In a serving robot's head, the lit eyes must come out backwards as one unit, and this part carries them on a fixed upright, 52 mm wide, whose rear face has two M3 threads 18 mm to each side and 62 mm below the eyes' centre. The eye board, 122 x 86 mm, lies in front with its back in the plane of that rear face; it has 3.2 mm holes at ±20 and ±35 mm from the eyes' centre, and sockets on its back from about 35 mm outwards. Board, mask and lenses weigh under 0.1 kg together, the screws through them are 2.9 mm tapping screws that reach 6.4 mm past the board's back, and 200 units are built a year.

Board and upright meet the same plane, so a flat plate behind both is enough. I rout and drill it from 6 mm ABS sheet, which takes tapping screws directly and needs no inserts of its own. A laser would melt the edges and pilot holes in ABS this thick, and the fumes are poisonous.

It is 56 mm wide. That covers the board's four holes and the upright, and ends 28 mm from the centre, clear of the sockets. It runs from 42 mm above the eyes' centre to 70 mm below, with 5 mm corners.

Four 2.4 mm pilot holes at ±20 and ±35 mm hold the tapping screws, whose points come just through the 6 mm. Two 3.4 mm holes, 62 mm below centre, pass M3 screws from behind into the upright. The eyes are thus assembled on the bench, and two screws free the whole unit.

The model, in FreeCAD:

```python
"""Eye plate."""

import FreeCAD as App
import Part
from FreeCAD import Vector

RIB_T = 6  # thickness of the ABS sheet
PILOT = 2.4  # for 2.9 tapping screws
CLEAR = {3: 3.4, 4: 4.5, 5: 5.5, 6: 6.6, 8: 9}  # clearance holes, ISO 273 medium
EYE_SCREWS = [(x, y) for x in (-20, 20) for y in (-35, 35)]
EYE_PLATE_W, EYE_PLATE_TOP, EYE_PLATE_TAIL, EYE_PLATE_SCREWS = 56, 42, 70, [(x, -62) for x in (-18, 18)]

plate = Part.makeBox(EYE_PLATE_W, EYE_PLATE_TOP + EYE_PLATE_TAIL, RIB_T, Vector(-EYE_PLATE_W / 2, -EYE_PLATE_TAIL, 0))
plate = plate.makeFillet(5, [e for e in plate.Edges if e.BoundBox.ZLength > RIB_T / 2])
for hole, places in {PILOT: EYE_SCREWS, CLEAR[3]: EYE_PLATE_SCREWS}.items():
    for x, y in places:
        plate = plate.cut(Part.makeCylinder(hole / 2, RIB_T + 2, Vector(x, y, -1)))

result = plate
Part.show(result)
```
